Under the steel cover of a mains power supply, parts at up to 393 V stand less than 4 mm away. This piece insulates the cover from them and keeps anything that enters its two openings off the board.

Datum: x from a line 11.2 inside the case's rear face, where the handle is, towards the card edge; y from mid-width; mm.

- Cover underside: flat, with two shallow pads 0.3 lower, 47 wide, at x 39 to 115 and 156 to 221.
- Side flanges: inner faces at y ±25.68.
- Openings: x 19.2 to 33.2, y 3.4 to 10.8 and 15.5 to 22.9. A spring finger works in each.
- Spring root: welded under the cover at x 47 to 54, y 3.9 to 22.4, with its fingers running to the openings.
- Fan: passes through the cover at x 121.8 to 151.8, y below 14.7. At both ends of this window the cover turns down in a lip; with their bends the lips reach out to x 120.2 and 153.4.
- Keying notch: begins at x 227.3.
- Case's tongue: lies against the cover's underside up to x 12, at y -24.5 to -11.5, and is 0.76 thick.
- Insulation to IEC 62368-1.
- 200,000 a year.

A flat piece is enough here, so I die-cut it from 0.4 mm polycarbonate film V0, the least thickness that the standard accepts for one sheet of reinforced insulation. Adhesive holds it to the two lower pads, which are the only places where it touches the cover.

It runs from x 13 to 226.3, stopping 1 mm short of the keying notch, and is 49.6 mm wide, which leaves 0.9 mm to each flange.

Two areas are cut away. One is the fan's passage. The other is a notch from x 32.2 to 55 round the spring's root, which lies at the film's own level and would otherwise lift it. The film still closes the openings from below, all but their last millimetre, where the fingers come down to the root.

CAD program (CadQuery, mm):

```python
"""Cover liner. It sticks to the cover's two lower pads, and closes the cover's two openings from below, all but their last millimetre."""

import cadquery as cq

WIDTH = 54.5
T = 0.76
OUTER = WIDTH / 2
INNER = OUTER - T
KEY_X = 227.3
FINGER_X = 26.2
FINGER_Y = (7.1, 19.2)
FAN_Y = -5.9
ISOLATOR_W = 2 * (INNER + FAN_Y)  # from the near wall to the edge of the cover's window
WINDOW_Y = FAN_Y + ISOLATOR_W / 2
SPRING_ROOT = (47, 54)
FAN_CUT = (119.3, 154.3, WINDOW_Y + 0.2)
LINER_T = 0.4
LINER_X = (13, 233)
ROOF = (LINER_X[0], KEY_X - 1, -24.8, 24.8)  # the film's edges: x from and to, y from and to
ROOF_NOTCH = (FINGER_X + 6, SPRING_ROOT[1] + 1, FINGER_Y[0] - 4, OUTER)  # round the earthing spring's root


def span(u0, u1, v0, v1):
    """A rectangle by its edges."""
    return cq.Workplane("XY").center((u0 + u1) / 2, (v0 + v1) / 2).rect(abs(u1 - u0), abs(v1 - v0))


liner = (
    span(*ROOF).extrude(LINER_T)
    .cut(span(*FAN_CUT[:2], -OUTER, FAN_CUT[2]).extrude(LINER_T))
    .cut(span(*ROOF_NOTCH).extrude(LINER_T))
)

result = liner
```
